- Screens a resolver from the stray field of the motor winding beside it.
- Datum: the seat in the aluminium housing, z0; winding side positive; millimetres; angles from x.
- Housing: bore Ø124; the seat is a web with an Ø105 bore.
- The winding's insulated end turns begin at z1.65; about 1 mm must stay free before them. The resolver's coils end at z−0.45.
- A rotor, Ø87, passes through the middle at assembly and turns there.
- Passing parts: phase leads Ø4.5 at r59.2, 10°; sensor sleeve Ø3.2 at r57, 210.6°; pin Ø2.5 at r60.2, 280°.
- Screw tips end within 0.3 below the seat: M3 at r57, 68°/188°/308°; M2 at r57.3, 140°/152°.
- Condensate is possible. 300 a year.

A screen against a stray magnetic field has to be iron, so I use DC01 sheet, laser-cut and zinc plated against condensate.

The height decides the thickness. There is 1.65 mm up to the end turns, and 0.61 mm of steel leaves 1.04 mm free. A 1 mm sheet would leave only 0.65.

The disc is 123 mm across, so it drops into the 124 mm bore and is bonded to the web. Its 89 mm bore brings the steel in over the resolver's coils and leaves 1 mm round the rotor.

Three notches, open at the rim, pass the phase leads, the sensor sleeve and the pin, each with 0.25 mm or more on a side. The pin also clocks the disc. Five 4 mm holes lie over the screw tips, so a screw that stands a little high cannot push the shield off its seat.

The part in build123d (millimetres):

```python
"""Magnetic shield."""

from math import asin, degrees
from build123d import *

SLOTS = 18
TOOTH = 360 / SLOTS
TOOTH_W = 9
STATOR_PIN_R = 60.2
STATOR_PIN_D = 2.5
STATOR_PIN_ANGLE = 280
LINER_T = 0.25
COIL_T = 3
COIL_W = TOOTH_W + 2 * (LINER_T + COIL_T)
THERMISTOR_R = 57
THERMISTOR_TOOTH = 11
SHEATH_D = 3.2
THERMISTOR_WAY = (THERMISTOR_R, THERMISTOR_TOOTH * TOOTH - degrees(asin((COIL_W + SHEATH_D) / 2 / THERMISTOR_R)), 3.8)  # radius, angle, diameter
PHASE_WAY = (59.2, 10, 4.5)
CLAMP_R = 57
CLAMP_ANGLES = (68, 188, 308)
SHIELD_D, SHIELD_BORE, SHIELD_T, SHIELD_HOLE_D = 123, 89, 0.61, 4
BOARD_ANGLE = 146
BOARD_SCREWS = [(57, -6), (57, 6)]


def around(r, angle, z=0):
    """A place at a radius and angle, with its x pointing outward."""
    return Rot(Z=angle) * Pos(r, 0, z)


BOARD_HOLES = [around(0, BOARD_ANGLE) * Pos(x, y) for x, y in BOARD_SCREWS]


def notch(r, angle, width):
    """A slot from a place outward, through the rim."""
    with BuildSketch() as slot:
        with Locations(around(r + width, angle)):
            SlotCenterToCenter(2 * width, width)
    return slot.sketch


with BuildPart() as shield:
    with BuildSketch():
        Circle(SHIELD_D / 2)
        Circle(SHIELD_BORE / 2, mode=Mode.SUBTRACT)
        for r, angle, way_d in (PHASE_WAY, THERMISTOR_WAY, (STATOR_PIN_R, STATOR_PIN_ANGLE, STATOR_PIN_D)):
            add(notch(r, angle, way_d + 0.5), mode=Mode.SUBTRACT)
        with Locations([around(CLAMP_R, a) for a in CLAMP_ANGLES] + BOARD_HOLES):  # room for the tips of the clamp and board screws
            Circle(SHIELD_HOLE_D / 2, mode=Mode.SUBTRACT)
    extrude(amount=SHIELD_T)

result = shield.part
```
